Four M12 screws hold a welding head's arm to a steel box, and welding current must not cross that joint. Please design the bush that keeps each screw off the box.

From the inside of the box outward, the screw passes an 8 mm steel wall, a 10 mm insulating plate and then enters the arm's threaded flange. Wall and plate both have 18 mm holes. Under the screw's head lies a washer of 24 mm. The bush reaches its place through a 27 mm hole in the opposite wall.

The arm can carry 44 V. The head's weight pulls an upper screw with up to 3.7 kN, and the joint must stay tight for years in a warm, dusty shop. We need 160 a year.

Screw and washer must touch the box nowhere, so the bush needs a sleeve and a head. It is turned from phenolic laminate, which stays hard under a tightened screw where a soft plastic would creep.

The sleeve is 17.8 mm across, 0.2 mm smaller than its hole, with a 12.5 mm bore for the M12. It is 17 mm long, 1 mm less than wall and plate together. If it were longer than these 18 mm, it would meet the arm's flange and carry the clamping force in place of the plate.

The head is 26 mm across and 4 mm thick. It just passes the 27 mm access hole, and stands 1 mm beyond the washer all round, so washer and wall are 5 mm apart along the surface. That is ample for 44 V, even under dust. The head bears on a ring of 276 mm². Tightened to 11 kN, three times the pull, the screw presses it with 40 MPa, which the laminate bears. A small chamfer leads it in.

The part in FreeCAD (millimetres):

```python
"""Insulating bush."""

import FreeCAD as App
import Part
from FreeCAD import Vector

NOSE_BOX_WALL = 8
INSULATOR_T = 10
BUSH_D = 18
BUSH_BORE = 12.5
BUSH_FLANGE_T = 4
ARM_BUSH = (BUSH_BORE, BUSH_D, NOSE_BOX_WALL + INSULATOR_T - 1, 26, BUSH_FLANGE_T)  # bore, hole, length, flange and its thickness


def half_section(points):
    """(radius, z) corners of a turned piece, ready to revolve about z."""
    corners = [Vector(r, 0, z) for r, z in points]
    return Part.Face(Part.makePolygon(corners + corners[:1]))


def bush_outline(hole, length, flange, t):
    r = hole / 2 - 0.1
    return [(r - 0.5, -length), (r, 0.5 - length), (r, 0), (flange / 2, 0), (flange / 2, t)]


def make_insulating_bush(bore, *sizes):
    outline = bush_outline(*sizes)
    section = half_section([(bore / 2, outline[0][1]), *outline, (bore / 2, outline[-1][1])])
    return section.revolve(Vector(0, 0, 0), Vector(0, 0, 1), 360)


result = make_insulating_bush(*ARM_BUSH)
Part.show(result)
```
